- Fixes a wheel's centre disc to its axle; it must come off with hand tools, yet never slide off if it works loose.
- Datum: outer face of the wheel bearing's inner ring (27 mm outside), against which it bears.
- Axle: 19.98 mm to 16 mm out, then 11.98 mm. A key of 4 × 4 × 14 mm lies at 18.5 to 32.5 mm and stands 1.5 mm proud. Opposite the key, at 10.5 mm, the axle has a round cross notch of 6.35 mm diameter, centred 11.5 mm off the axis.
- Disc: its back face is at 32.5 mm, with four M5 clearance holes on a 21 mm circle, for M5 × 12 screws through 5 mm.
- A fixed housing with a 37 mm opening reaches to 2.5 mm. The wheel's inside is 76 mm across.
- The disc loads it with 14.8 N·m of torque either way and 80 N·m of tipping.
- 160 needed each year.

Peak torque puts 14.8 N·m / 6 mm = 2,470 N on the key, 165 MPa on its 1.5 × 10 mm face, and it reverses. C45 steel stands that, where aluminium would wear slack.

The hub is turned to 44 mm, with a 26 mm nose 3.5 mm long that reaches the inner ring through the housing's opening. The body then clears the housing by 1 mm. The wide end face gives the disc a base: 80 N·m of tipping loads the worst screw with about 1,200 N.

A 1.6 mm slit opposite the keyway lets an M6 screw draw the hub shut on the axle. The screw crosses 11.5 mm off the axis, in the axle's notch, so it also locks the hub lengthwise.

The four M5 holes stand at 45° to the keyway, which they would almost touch if in line with it. They are threaded 9 mm deep, and their drill points stop about 3 mm short of the 20 mm bore.

The model, in CadQuery:

```python
"""Hub."""

from math import cos, radians, sin
import cadquery as cq

PITCH = {2.5: 0.45, 3: 0.5, 4: 0.7, 5: 0.8, 6: 1}
CLEAR = {2.5: 2.7, 3: 3.4, 4: 4.5, 5: 5.5, 6: 6.6}
LEAD = 0.5
WHEEL_W = 103
WHEEL_Y = 191
RECESS = 4
HUB_PCD = 21
DISC_Y = WHEEL_Y + WHEEL_W / 2 - RECESS
B6004 = (20, 42, 12, 27)
BEARING_Y = 176
COLLAR_L = 6
HUB_Y = BEARING_Y + 2 * B6004[2] + COLLAR_L
STEP_Y = 222
STUB_D = 12
KEY_W = 4
KEY_HUB = 1.8
HUB_D, HUB_NOSE_D, HUB_NOSE, HUB_THREAD, HUB_SLIT = 44, 26, 3.5, 9, 1.6
CLAMP_Y = 216.5
CLAMP_X = 11.5
CLAMP_SEAT = 10
CLAMP_HEAD_D = 11
KEY_ANGLE = 45


def circle_of(pcd, angles):
    return [(pcd / 2 * cos(radians(a)), pcd / 2 * sin(radians(a))) for a in angles]


def turned(points):
    """A solid of revolution about z, through (diameter, z) points."""
    return cq.Workplane("XZ").polyline([(d / 2, z) for d, z in points]).close().revolve(360, (0, 0, 0), (0, 1, 0))


def core_of(d):
    """Tap drill of a metric coarse thread."""
    return round(d - PITCH[d], 2)


def drilled_depth(d, thread):
    return round(thread + 3 * PITCH[d], 1)


def tapped(d, thread):
    """A blind tapped hole down from z = 0, with its run-out and drill point."""
    core, depth = core_of(d), drilled_depth(d, thread)
    return turned([(0, 0), (0, -depth - 0.3 * core), (core, -depth), (core, -thread), (d, -thread), (d, 0)])


HUB_L, HUB_BORE_L = DISC_Y - HUB_Y, STEP_Y + 0.5 - HUB_Y
HUB_TAPS = circle_of(HUB_PCD, range(KEY_ANGLE, 360, 90))

bore = B6004[0]
hub = turned([(bore + 2 * LEAD, 0), (HUB_NOSE_D, 0), (HUB_NOSE_D, HUB_NOSE), (HUB_D, HUB_NOSE), (HUB_D, HUB_L - LEAD), (HUB_D - 2 * LEAD, HUB_L),
              (STUB_D, HUB_L), (STUB_D, HUB_BORE_L + LEAD), (STUB_D + 2 * LEAD, HUB_BORE_L), (bore, HUB_BORE_L), (bore, LEAD)])
hub = hub.cut(cq.Workplane("XY").box(STUB_D / 2 + KEY_HUB, KEY_W, HUB_L, centered=(False, True, False)))
for x, y in HUB_TAPS:
    hub = hub.cut(tapped(5, HUB_THREAD).translate((x, y, HUB_L)))
hub = hub.cut(cq.Workplane("XY").box(HUB_D, HUB_SLIT, HUB_L, centered=(False, True, False)).translate((-HUB_D, 0, 0)))

# the clamp screw: thread, clearance and head
clamp = cq.Workplane("ZX", origin=(-CLAMP_X, 0, CLAMP_Y - HUB_Y))
hub = (
    hub.cut(clamp.circle(6 / 2).extrude(HUB_D / 2, both=True))
    .cut(clamp.circle(CLEAR[6] / 2).extrude(HUB_D))
    .cut(clamp.workplane(offset=CLAMP_SEAT).circle(CLAMP_HEAD_D / 2).extrude(HUB_D))
)

result = hub
```
